We need the plate that closes the front of a small walking robot's body; the same piece closes the rear. It also gives the figure its outline, which should read as a robot's head and trunk.

Measure from the middle of the lower edge. Two upright side plates meet its back face. Each has a tab centred 11.5 mm to one side and 29 mm up. The tab is 6 mm high, 6.3 mm over its crush ribs, stands out 3 mm and is 2.7 to 3 mm thick, depending on the sheet. Foam pads stick to the lower edge over the middle 22 mm.

A motor stands behind the plate. Its end boss, 10 mm across and centred 1.5 mm to the robot's right, tops out at 67.9 mm and should be mostly hidden from the front. Legs swing past 19.75 mm to either side of the middle, or 18.85 mm when the kit is cut from 2.7 mm sheet. At head height they stay within 8 mm fore and aft of the body's middle; this plate's back face is 12 mm from it.

The toy weighs up to 150 g and gets picked up by its head. Indoor use. 40,000 a year.

The two tabs locate this plate, and the rest of it is silhouette, so a flat piece is enough. I cut it by laser from 3 mm plywood, whose crossed plies keep the wood round the mortises from splitting.

The mortises are 2.9 × 6 mm, centred 11.5 mm out and 29 mm up. The 6 mm height does the gripping, because the tabs' ribs crush against it; thickness varies too much to rely on. Beside each mortise 3 mm of wood remains to the plate's edge.

The trunk is 32 mm wide with a straight lower edge for the pads. From 45 mm up it closes in a dome, and a 10 mm wide cap rises to 70 mm, 2.1 mm above the motor's boss. The boss is off centre, so 1.5 mm of it shows beside the cap. The ears make it a robot. They bring the width to 38.4 mm, which leaves 0.55 mm to the plane of each leg in 3 mm sheet. In 2.7 mm sheet the ears cross that plane by 0.35 mm, but the legs still pass 4 mm behind them.

One outline serves front and rear, so pupils can't mix them up.

The model, in FreeCAD:

```python
"""Body plate. Front and rear: a dome with a cap and two ears."""

import math
import FreeCAD as App
import Part
from FreeCAD import Vector

PLY = 3  # basswood three-ply at its nominal size; such sheet measures 2.7 to 3
TENON = 6
MORTISE_W = PLY - 0.1  # sheet runs under its nominal size
BOX_T = 18.8
PLATE_W = 32
DOME_FOOT = 45
DOME_H = 20.5
CAP_W, CAP_TOP, CAP_R = 10, 70, 2.8
EAR_X, EAR_Z, EAR_W, EAR_H = 17.7, 55, 3, 10.5
STALK_Z, STALK_H = 54.5, 3.5
TENON_Z = 29
SHIM_T = 0.6  # hard card
SIDE_GAP = BOX_T + 2 * SHIM_T

# plate with its domed top
foot = Part.makePolygon([
    Vector(-PLATE_W / 2, DOME_FOOT, 0),
    Vector(-PLATE_W / 2, 0, 0),
    Vector(PLATE_W / 2, 0, 0),
    Vector(PLATE_W / 2, DOME_FOOT, 0),
])
ellipse = Part.Ellipse(
    Vector(0, DOME_FOOT + DOME_H, 0),
    Vector(PLATE_W / 2, DOME_FOOT, 0),
    Vector(0, DOME_FOOT, 0),
)
dome = Part.Arc(ellipse, -math.pi / 2, math.pi / 2).toShape()
outline = Part.Wire(foot.Edges + [dome])
plate = Part.Face(outline).extrude(Vector(0, 0, PLY))

# cap, its lower end inside the dome
cap = Part.makeBox(CAP_W, CAP_TOP - DOME_FOOT, PLY, Vector(-CAP_W / 2, DOME_FOOT, 0))
corners = [
    e for e in cap.Edges
    if e.CenterOfMass.y > CAP_TOP - 0.01 and abs(e.CenterOfMass.x) > CAP_W / 2 - 0.01
]
cap = cap.makeFillet(CAP_R, corners)

stalk = Part.makeBox(2 * EAR_X, STALK_H, PLY, Vector(-EAR_X, STALK_Z - STALK_H / 2, 0))

ears = []
for x in (-EAR_X, EAR_X):
    r = EAR_W / 2
    low = EAR_Z - EAR_H / 2
    high = EAR_Z + EAR_H / 2
    p1 = Vector(x + r, low + r, 0)
    p2 = Vector(x + r, high - r, 0)
    p3 = Vector(x - r, high - r, 0)
    p4 = Vector(x - r, low + r, 0)
    slot = Part.Wire([
        Part.LineSegment(p1, p2).toShape(),
        Part.Arc(p2, Vector(x, high, 0), p3).toShape(),
        Part.LineSegment(p3, p4).toShape(),
        Part.Arc(p4, Vector(x, low, 0), p1).toShape(),
    ])
    ears.append(Part.Face(slot).extrude(Vector(0, 0, PLY)))

plate = plate.multiFuse([cap, stalk] + ears).removeSplitter()

# mortises
for x in (-(SIDE_GAP + PLY) / 2, (SIDE_GAP + PLY) / 2):
    corner = Vector(x - MORTISE_W / 2, TENON_Z - TENON / 2, -1)
    plate = plate.cut(Part.makeBox(MORTISE_W, TENON, PLY + 2, corner))

result = plate
Part.show(result)
```
